On top of a slewing head, a horizontal plate has a 142 mm bore that opens onto bearings and a rotary air union. Close that bore against dust. The same part must make the union's body turn with the head, against a few newton metres of seal drag.

Measured from the slew axis and the plate's top face: the union's nose stands in the middle, 36 mm round with two flats 30 mm apart that face fore and aft. The flats run from 11 mm below the face to 15 mm above it. M6 holes are tapped 84 mm to the left and to the right. A hose passes through a 24 mm hole, 64 mm forward and 84 mm to the left; leave it open.

The part is fitted from above, after the union. 120 a year.

One flat plate can do both jobs. It is cut from 4 mm S355 and painted.

The middle is a disc of 148 mm, which laps the bore by 3 mm all round. Two rounded ears reach out to the screws, with 6.6 mm holes 84 mm from the axis. A full disc round the screws would be 188 mm across and waste plate; the ears also stay away from the hose's hole.

The central hole copies the union's nose with 0.2 mm of play on every side: 36.4 mm round, with flats 30.4 mm apart. The plate drops over the nose, and its flats then carry the union's body round. The nose's flats begin 11 mm below the plate's face and end 15 mm above it, so all 4 mm of thickness bears on them.

CAD program (FreeCAD, mm):

```python
"""Spindle cover."""

from math import asin, cos, degrees, radians, sin

import FreeCAD as App
import Part
from FreeCAD import Vector

CLEAR = {5: 5.5, 6: 6.6, 8: 9, 10: 11, 12: 13.5, 16: 17.5}  # clearance holes, ISO 273
FORK_HOLE = 142
COVER_T = 4
COVER_SCREW_Y = 84


def polar(radius, angle):
    return radius * cos(radians(angle)), radius * sin(radians(angle))


UNION_NOSE = 36
UNION_FLATS = 30

# The outline is drawn taut round the disc and the two screw ears
rim_r = FORK_HOLE / 2 + 3
ear_r = 10
tangent_angle = degrees(asin((rim_r - ear_r) / COVER_SCREW_Y))
rim_x, rim_y = polar(rim_r, tangent_angle)
ear_x, ear_y = polar(ear_r, tangent_angle)
ear_y += COVER_SCREW_Y
ear_tip = COVER_SCREW_Y + ear_r

outline = Part.Wire([
    Part.LineSegment(Vector(ear_x, -ear_y, 0), Vector(rim_x, -rim_y, 0)).toShape(),
    Part.Arc(Vector(rim_x, -rim_y, 0), Vector(rim_r, 0, 0), Vector(rim_x, rim_y, 0)).toShape(),
    Part.LineSegment(Vector(rim_x, rim_y, 0), Vector(ear_x, ear_y, 0)).toShape(),
    Part.Arc(Vector(ear_x, ear_y, 0), Vector(0, ear_tip, 0), Vector(-ear_x, ear_y, 0)).toShape(),
    Part.LineSegment(Vector(-ear_x, ear_y, 0), Vector(-rim_x, rim_y, 0)).toShape(),
    Part.Arc(Vector(-rim_x, rim_y, 0), Vector(-rim_r, 0, 0), Vector(-rim_x, -rim_y, 0)).toShape(),
    Part.LineSegment(Vector(-rim_x, -rim_y, 0), Vector(-ear_x, -ear_y, 0)).toShape(),
    Part.Arc(Vector(-ear_x, -ear_y, 0), Vector(0, -ear_tip, 0), Vector(ear_x, -ear_y, 0)).toShape(),
])
cover = Part.Face(outline).extrude(Vector(0, 0, COVER_T))

for y in (COVER_SCREW_Y, -COVER_SCREW_Y):
    cover = cover.cut(Part.makeCylinder(CLEAR[6] / 2, COVER_T + 2, Vector(0, y, -1)))

# the flats turn the union's body with the head
nose = Part.makeCylinder(UNION_NOSE / 2 + 0.2, COVER_T + 2, Vector(0, 0, -1))
flats = Part.makeBox(
    UNION_FLATS + 0.4, 2 * UNION_NOSE, COVER_T + 2,
    Vector(-(UNION_FLATS + 0.4) / 2, -UNION_NOSE, -1),
)
cover = cover.cut(nose.common(flats))

result = cover
Part.show(result)
```
